- Posts that end the drawer room of an indoor switchboard frame. Three stand in each cabinet, 2,400 a year.
- Heights count from the floor. Each post stands on a rail at 50 and ends level with the upper rails' undersides, at 1912.5.
- These rails are C sections, 50 x 25, which the shop makes itself.
- Flat faces are needed 400 and 450 behind the frame's front. They take gussets, partitions and cable rails.
- The holes of those neighbours lie 12.5 from the post's outer side. Their heights run from 87.5 to 1887.5, always in steps of 25 from 62.5.
- Shelves pass 25.2 from the outer side.
- Worst load: a drawer pushed home by hand, 350 N rearward, all on one post at mid-height.

The post needs two flat faces 50 apart, many fixing points and little depth. A C section does this, and the rolls that make the frame's rails can make it too: 50 wide, 25 deep, with 11 lips, in 2 mm DC01. It is punched as strip, rolled, cut to 1862.5 and powder-coated.

The 25 flanges stay 0.2 clear of the shelves. Each carries 74 holes of 5 mm at 25 pitch, 12.5 from the web. One pattern therefore serves every neighbour and all three positions, and 6.3 tapping screws cut their own thread in it. The web has no holes, because nothing is fixed there.

The push bends the section across its 50 depth. With the holes taken off, its modulus is about 2,700 mm³, so 350 x 1862.5/4/2,700 = 60 MPa. DC01 yields at 140 or more.

The model, in FreeCAD:

```python
"""Middle upright.

z counts from the post's foot, which stands 50 above the floor; x = 0 is midway between its two flat faces, 425 behind the frame's front.
"""

import FreeCAD as App
import Part
from FreeCAD import Vector

PLATE = 2
WEB, FLANGE, LIP = 50, 25, 11  # C profile
PITCH = 25
HOLE_LINE = FLANGE / 2
FLANGE_HOLE = 5
STACK_TOP = 1937.5
RAIL_Z = STACK_TOP - WEB / 2


def rounded_box(width, depth, height, corner, radius):
    """A box with its four edges along z rounded."""
    box = Part.makeBox(width, depth, height, corner)
    upright = [e for e in box.Edges if e.BoundBox.ZLength > height / 2]
    return box.makeFillet(radius, upright)


def c_profile(length, first_hole=HOLE_LINE):
    """The rolled section along z, its web on y = 0, with a row of holes in each flange."""
    half = WEB / 2
    outside = rounded_box(WEB, FLANGE, length, Vector(-half, 0, 0), 2 * PLATE)
    inside = rounded_box(WEB - 2 * PLATE, FLANGE - 2 * PLATE, length, Vector(PLATE - half, PLATE, 0), PLATE)
    opening = Part.makeBox(WEB - 2 * LIP, FLANGE, length, Vector(LIP - half, HOLE_LINE, 0))
    section = outside.cut(inside).cut(opening)

    count = int((length - first_hole - HOLE_LINE) / PITCH) + 1
    holes = [
        Part.makeCylinder(FLANGE_HOLE / 2, 2 * WEB, Vector(-WEB, HOLE_LINE, first_hole + k * PITCH), Vector(1, 0, 0))
        for k in range(count)
    ]
    return section.cut(holes)


length = RAIL_Z - WEB
first_hole = HOLE_LINE

result = c_profile(length, first_hole)
Part.show(result)
```
